A control transformer has its secondaries wound over its primary, and the two circuits must stay separate. Please design the insulation between them: 8 mm of creepage round its edges, and a 4,500 V test through it.

It goes on over the primary and its margins, which form an even surface of 50.8 × 75.0 mm in plan with 12.2 mm corners. The bobbin's flanges stand 43.12 mm apart at the middle of the long sides and open by 0.5° each toward front and rear. The primary's wire stops 3.3 mm short of each flange, the secondary's 4.3 mm. Only their leads run on, through the upper margins and in PTFE sleeves: the primary's at the front, the secondaries' at the rear.

Space is tight beside the core: from the primary's surface to the iron there is 6.6 mm, and the secondaries with their wrap take 5.65 mm of it. The coil must still slide into the core without rubbing.

The coil is varnished and baked, then runs continuously in a cabinet at 40 °C. Its insulation is rated for 130 °C. Quantity: 20,000 a year.

Two paths lead from primary to secondary: through the insulation and round its edge. The edge decides the thickness. The wires' margins give 3.3 + 4.3 = 7.6 mm, so the barrier must add 0.4 mm to reach 8.0 mm. A thinner one would fall short.

More thickness would cost clearance to the core. Of the 6.6 mm there, the secondaries and wrap take 5.65 mm and the barrier 0.4 mm, which leaves 0.55 mm for sliding the coil in.

I use polyester film, wound straight onto the primary so that it follows the rounded corners without a loose fit. Through 0.4 mm the test puts 4,500 / 0.4 = 11 kV/mm on it, which the film can bear; the finished coil is to be tested.

The film is 44 mm wide, 0.88 mm more than the distance between the flanges at their closest. It therefore covers both margins, and the path has to go round its edge. Stopping at the wire would leave the short way open.

Film slit to just 43.12 mm would have nothing to spare. If slit 0.2 mm narrow, it would stand 0.1 mm off each flange, which shortens the path on both faces of the film and leaves 7.8 mm; the bake would shrink it further. At 44 mm, the edges turn up against the flanges by up to 0.44 mm each, for which I wind the 0.4 mm in eight thin turns of 0.05 mm. Slit 0.2 mm narrow and shrunk by 1% in the bake, the film is still 44 - 0.2 - 0.44 = 43.36 mm wide. That is 0.12 mm more at each edge than the 8.0 mm needs, also at front and rear, where the flanges stand 43.78 mm apart and film this narrow no longer reaches them.

The turned-up edges lie 0.4 mm thick on the flanges, under the margins beside the inner secondary. I ask the designer of these two margins to make them 3.8 mm wide instead of 4.3 mm and to wind them 0.5 mm off the flange. The secondary's wire then stays where it is.

The film cannot guard the leads. Where a primary lead passes its edge, only about 0.4 + 4.4 = 4.8 mm remains to the secondary's wire when the film is at its narrowest. Where a secondary lead passes it, at the rear, only about 0.4 + 3.4 = 3.8 mm remains to the primary's. In both places the lead's sleeve has to insulate it.

The model, in build123d:

```python
"""Barrier."""

from math import radians, tan
from build123d import *

DRAFT = 0.5
SLOPE = tan(radians(DRAFT))
CORE_W = 96
STACK = 54
LEG, WINDOW_H = CORE_W / 6, CORE_W / 2
TUBE_X, TUBE_Y, TUBE_R, TUBE_H = LEG + 1.7, STACK / 2 + 1.6, 1.5, WINDOW_H - 0.4
FLANGE_Y = 44.5
FLANGE_T = 1.5
FLANGE_Z = 0.7
ROOM_Z0, ROOM_Z1 = FLANGE_Z + FLANGE_T + FLANGE_Y * SLOPE, TUBE_H - FLANGE_T - FLANGE_Y * SLOPE
ROOM_H = ROOM_Z1 - ROOM_Z0

ROUNDING = 1.2  # the wire lies tight at the corners and bows 9% on the flats, so the radius grows faster than the build
CROSSOVER = 1.2  # more build outside the core, where the primary's taps cross its layers
BARRIER = (7.7, 8.1)  # distance of its faces from the bobbin's tube, in the core's window
FILM_W, FILM_T = 44, BARRIER[1] - BARRIER[0]  # eight turns of 0.05 film, slit wider than the room
TURN_UP = (FILM_W - ROOM_H) / 2  # what each edge has over at the middle of the long sides



def contour(build):
    """Half width, half depth and corner radius of the coil at this build."""
    head = build + CROSSOVER * min(1, build / BARRIER[0])
    return TUBE_X + build, TUBE_Y + head, TUBE_R + ROUNDING * head


def turn(inside, outside):
    """Plan of a layer that is wound round the bobbin's tube."""
    with BuildSketch() as plan:
        for (x, y, radius), mode in ((contour(outside), Mode.ADD), (contour(inside), Mode.SUBTRACT)):
            RectangleRounded(2 * x, 2 * y, radius, mode=mode)
    return plan.sketch


def winding_room(gap=0):
    """The room between the bobbin's flanges, less a gap at each, which opens by the draft toward front and rear."""
    low, high, rise = gap, ROOM_H - gap, FLANGE_Y * SLOPE
    with BuildPart() as room:
        with BuildSketch(Plane.YZ):
            add(Face(Wire.make_polygon([(0, low), (FLANGE_Y, low - rise), (FLANGE_Y, high + rise),
                                        (0, high), (-FLANGE_Y, high + rise), (-FLANGE_Y, low - rise)])))
        extrude(amount=CORE_W / 2, both=True)
    return room.part


def make_barrier():
    """The film reaches from flange to flange, and its edges turn up against them along the coil's sides."""
    half_x, half_y, radius = contour(BARRIER[1])
    with BuildPart() as film:
        # turned-up edges, drawn at their widest; at front and rear the film stands almost straight
        with BuildSketch(Plane.XY.offset(-TURN_UP)):
            Rectangle(2 * (half_x + TURN_UP), 2 * (half_y - radius))
            Rectangle(2 * half_x - FILM_T, 2 * half_y, mode=Mode.SUBTRACT)
        extrude(amount=FILM_W)
        add(winding_room(FILM_T), mode=Mode.SUBTRACT)
        with BuildSketch(Plane.XY.offset(-TURN_UP)):
            add(turn(*BARRIER))
        extrude(amount=FILM_W)
        add(winding_room(), mode=Mode.INTERSECT)
    return film.part


result = make_barrier()
```
